A serving robot's head stands on four of these, above a bent steel bridge, so 800 are needed a year.

- They fill the 32 mm between the bridge and the screen bracket.
- Both sheets are 3 mm thick and have 6.6 mm holes for M6 at (±30, ±16) from the centre. The head's 3 mm floor lies on the bracket.
- The bridge is fixed from below and the head from above. The head must come off while the bridge stays tight.
- A person leaning on the head pushes with up to 100 N, 95 mm above the bridge, fore or aft.
- The two body shells close round the group, leaving an opening of ±42 by ±29 mm.
- Indoors, with some steam.

The head has to come off without loosening the bridge, so each end gets its own screw. A plain round bar, cut to 32 mm and tapped M6 at both ends, does that.

The push gives 100 × 95 / 32 = 297 N on one pair, or about 150 N a screw, which is little for M6. The diameter of 16 mm gives each sheet a broad seat round its 6.6 mm hole, and leaves 4 mm to the shells at the side and 5 mm fore and aft.

The threads are 14 mm deep. A 16 mm screw through the bridge and a 1.6 mm washer enters 11.4 mm, so it tightens before it runs out of thread. The 5 mm core drillings meet in the middle, which does no harm.

Free-cutting steel turns and taps quickly. Zinc plating keeps off rust, and 0.5 mm chamfers break the outer edges.

The part in CadQuery (millimetres):

```python
"""Spacer."""

import math
import cadquery as cq

PITCH = {3: 0.5, 4: 0.7, 5: 0.8, 6: 1.0, 10: 1.5}
POST_D = 16
SPACER_THREAD = 14
SPACER_L = 32


def level(z):
    return cq.Workplane("XY", origin=(0, 0, z))


def tapped(body, plane, d, depth):
    """Blind thread; its core is drilled three pitches further."""
    core_depth = depth + math.copysign(3 * PITCH[d], depth)
    thread_hole = plane.circle(d / 2).extrude(depth)
    core_hole = plane.circle((d - PITCH[d]) / 2).extrude(core_depth)
    return body.cut(thread_hole).cut(core_hole)


length = SPACER_L
thread = SPACER_THREAD

part = level(0).circle(POST_D / 2).extrude(length).edges("%CIRCLE").chamfer(0.5)
part = tapped(part, level(0), 6, thread)
part = tapped(part, level(length), 6, -thread)

result = part
```
